Between a vacuum's suction fan and the duct below it there is a gap of 1.5 mm, and it must not leak. Seen from the fan's axis, the duct's roof is flat and has a 31 mm hole; the mark of its moulding gate stands up 30 mm from the axis. The fan's underside is flat out to 34 mm radius, round an eye of 30 mm.

The fan is screwed down from above on its own posts, so the gap can vary by a few tenths. It pulls 3.5 kPa and hums, and the duct shouldn't pick that up. Air is filtered and at room temperature. We build 100,000 robots a year, with one seal in each.

A gap that varies by tenths needs something much softer than the parts around it. A foam ring 2 mm thick is squeezed to 1.5 mm, by a quarter. It still touches if the gap grows by 0.3 mm, it doesn't lift the fan off its posts, and it passes on little of the hum.

The inner diameter is 31 mm, like the duct's hole, so no foam hangs into the air stream. The outer one is 46 mm. That gives a 7.5 mm wide face, enough for adhesive on the duct's side, and ends 7 mm short of the gate mark.

Suction pulls the ring inward with only 0.0035 x π x 31 x 1.5 = 0.5 N, which the adhesive holds easily. A flat ring is cut from sheet with a steel-rule die, a cheap tool even for this number.

The part in FreeCAD (millimetres):

```python
"""Fan seal."""

import FreeCAD as App
import Part
from FreeCAD import Vector

FAN_INLET = 30

inner = FAN_INLET + 1
outer = FAN_INLET + 16
z0 = 0
z1 = 2

base = Vector(0, 0, z0)
disc = Part.makeCylinder(outer / 2, z1 - z0, base)
bore = Part.makeCylinder(inner / 2, z1 - z0, base)

result = disc.cut(bore)
Part.show(result)
```
